We need a cross member for the inside of a rail trolley's welded aluminium beam. Two of them, 160 mm apart between centres, stand under the column that carries a scanner. Sixty a year.

Take the floor's upper face and the beam's centreline as datum. The underside of the 8 mm top plate is 121 mm up. The side walls' inner faces are 105 mm each side of centre. Two M8 × 35 column screws come down through the 10 mm column foot and the top plate, 48 mm each side of centre, and must find their threads in your part. The beam has to stay watertight there.

An 8 mm thick sensor pad, 44 mm wide, lies on the floor and ends against your face. Up to 13 leads, 2 to 6 mm thick, for the 48 V supply, the drives, the sensors and the column's panel, must get through near the middle, and bundles of cable must pass at both sides. Any water on the floor has to run along the beam to its drains.

With 15 kg on top and 120 mm of cant, the column tips with about 8 N m across the pair.

The load is small: 8 N m over 160 mm is 50 N, shared by two screws. Sealing and passage set the shape.

I cut it from 15 mm 6061-T6 plate by laser, because it welds to the floor, top plate and pad and needs no other forming. The thickness leaves 3.5 mm beside each M8 thread. The threads are blind and 21 mm deep. The screw has 35 - 18 = 17 mm left below the top plate, so it cannot bottom, and no water gets past it into the beam.

The upright is 120 mm wide, which leaves 45 mm for cables at each side. Its foot widens to 194 mm for a longer weld but is only 9 mm high, and stops 8 mm short of each wall so that water runs past. A 64 × 44 mm window between the threads takes the leads near the middle.

CAD program (CadQuery, mm):

```python
"""Bulkhead, drawn lying: x runs across the beam from its centreline, y up from the floor's upper face, z through the plate. BEAM_BOTTOM and BEAM_TOP are heights above the rail."""

import cadquery as cq

PITCH = {3: 0.5, 4: 0.7, 5: 0.8, 6: 1.0, 8: 1.25, 12: 1.5, 16: 1.5}
CORE = {3: 2.5, 4: 3.3, 5: 4.2, 6: 5.0, 8: 6.8, 12: 10.5, 16: 14.5}
BEAM_BOTTOM, BEAM_TOP = 30, 162
FLOOR_T = 3
FRAME_T = 8
BULKHEAD_T = 15
FLOOR_Z = BEAM_BOTTOM + FLOOR_T
WALL_H = BEAM_TOP - FRAME_T - FLOOR_Z
BULKHEAD_X, BULKHEAD_WEB = 80, 120
BULKHEAD_FOOT = (194, 9)  # it stops short of the walls, so that water runs past it


def grid(dx, dy, at=(0, 0)):
    """The four corners of a hole pattern."""
    return [(at[0] + sx * dx / 2, at[1] + sy * dy / 2) for sx in (-1, 1) for sy in (-1, 1)]


BOLT_THREAD = 21
FOOT_SCREWS = grid(2 * BULKHEAD_X, 96)


def holes(body, plane, spots, d, depth):
    """Plain holes that go down into a plane."""
    return body.copyWorkplane(cq.Workplane(plane)).pushPoints(spots).hole(d, depth)


def tapped(body, plane, spots, d, depth):
    """Blind threads, drilled three pitches deeper."""
    body = holes(body, plane, spots, d, depth)
    return holes(body, plane, spots, CORE[d], depth + 3 * PITCH[d])


def eared_plate(ears, wide, high, radius, thickness):
    """An upright on a wider foot, blended into it."""
    return (
        cq.Workplane("XY")
        .box(*ears, thickness, centered=(True, False, False))
        .union(cq.Workplane("XY").box(wide, high, thickness, centered=(True, False, False)))
        .edges("|Z")
        .filter(lambda e: abs(e.Center().y - ears[1]) < 0.01 and abs(e.Center().x) < ears[0] / 2 - 1)
        .fillet(radius)
    )


BULKHEAD_TOP = cq.Plane(origin=(0, WALL_H, BULKHEAD_T / 2), xDir=(1, 0, 0), normal=(0, 1, 0))
BULKHEAD_THREADS = [(y, 0) for x, y in FOOT_SCREWS if x > 0]

# Welded all round to the top plate, it carries the column's screws in blind threads; the cables pass at its sides and through its window
window = (
    cq.Workplane("XY", origin=(0, 83, 0))
    .box(64, 44, BULKHEAD_T, centered=(True, True, False))
    .edges("|Z")
    .fillet(10)
)
bulkhead = eared_plate(BULKHEAD_FOOT, BULKHEAD_WEB, WALL_H, 8, BULKHEAD_T).cut(window)
bulkhead = tapped(bulkhead, BULKHEAD_TOP, BULKHEAD_THREADS, 8, BOLT_THREAD)

result = bulkhead
```
